Users of a serving cart lever crown caps off their bottles at the cart itself. The part that does this sits on the front of one upright.

- Mounting face: the vertical face of a steel tube, 38 mm wide, with 1.5 mm corner radii and a 0.8 mm wall. The face is plain for well over 50 mm of height.
- Cap: 32 mm across the skirt, 6 mm tall. The bottle is the lever; one edge must catch under the skirt while another bears on the cap's top.
- The cap's edge must have free space behind the catching edge.
- Load: 200 N pulling away from the tube at the catching edge.
- Outdoors, wet, with spilt drinks; no pocket that holds liquid. The tube and what is welded to it are painted together.
- Needed: 30,000 a year.

A bent channel gives both the catching edge and the space behind it in one piece. I stamp it from 2 mm S235 and fold it to 38 mm wide, so that its flanges line up with the tube's sides and can be welded there. It is 35 mm high, stands 10 mm out, and is open at top and bottom, so liquid runs through.

The window is 26 mm wide. A 32 mm cap enters such an opening by 6.7 mm, which stays short of the tube. A lip about 7 mm wide stands 2 mm up from the lower edge and catches the skirt; the upper edge, 13.5 mm above it, bears on the cap.

The strip below the window, lip included, is 12.5 x 2 mm at its middle and spans 34 mm between the flanges. At 200 N it sees 200 × 34 / 4 / 8.33 = 204 MPa, below the 235 MPa yield. The window's corners are rounded.

The part in OpenSCAD (millimetres):

```openscad
// Opener. The tube's face is z = 0, and y points up on the cart.

$fn = 96;

LEG = [38, 19, 0.8, 1.5];  // the upright's tube: width, depth, wall, corner radius
CHANNEL_T = 2;
BEND_R = 1.6;
OPENER_W = LEG[0];
OPENER_H = 35;
OPENER_OUT = 10;
WINDOW = [[0, 8.5], [13, 8.5], [13, 1], [8.5, -7], [5, -7], [3.5, -5], [0, -5]];  // one half; takes the edge of a 32 mm crown cap
WINDOW_RADII = [4.5, 8, 2.5, 1.5, 1.5];
EPS = 0.01;

function unit(v) = v / norm(v);

// The arc of radius r that rounds corner p between its neighbours a and b.
function round_corner(a, p, b, r) =
    let (
        u = unit(a - p),
        v = unit(b - p),
        half = acos(u * v) / 2,
        centre = p + unit(u + v) * r / sin(half),
        start = p + u * r / tan(half) - centre,
        from = atan2(start[1], start[0]),
        sweep = -sign(cross(u, v)) * (180 - 2 * half),
        steps = ceil($fn * abs(sweep) / 360)
    )
    [for (i = [0 : steps])
        let (t = from + sweep * i / steps)
        centre + r * [cos(t), sin(t)]];

// A rectangle that stands on y = 0, its two top corners rounded.
module rounded_top(w, h, r) {
    hull() {
        translate([-w / 2, 0]) square([w, h - r]);
        for (x = [-1, 1])
            translate([x * (w / 2 - r), h - r]) circle(r);
    }
}

// A U along y that opens toward -z, its edges on z = 0.
module make_channel(w, h, length) {
    rotate([90, 0, 0])
        linear_extrude(length, center = true)
            difference() {
                rounded_top(w, h, BEND_R + CHANNEL_T);
                translate([0, -EPS])
                    rounded_top(w - 2 * CHANNEL_T, h - CHANNEL_T + EPS, BEND_R);
            }
}

module half_window() {
    last = len(WINDOW) - 1;
    polygon([
        WINDOW[0],
        for (i = [1 : last - 1])
            each round_corner(WINDOW[i - 1], WINDOW[i], WINDOW[i + 1], WINDOW_RADII[i - 1]),
        WINDOW[last]
    ]);
}

difference() {
    make_channel(OPENER_W, OPENER_OUT, OPENER_H);
    linear_extrude(OPENER_OUT + EPS)
        union() {
            half_window();
            mirror([1, 0]) half_window();
        }
}
```
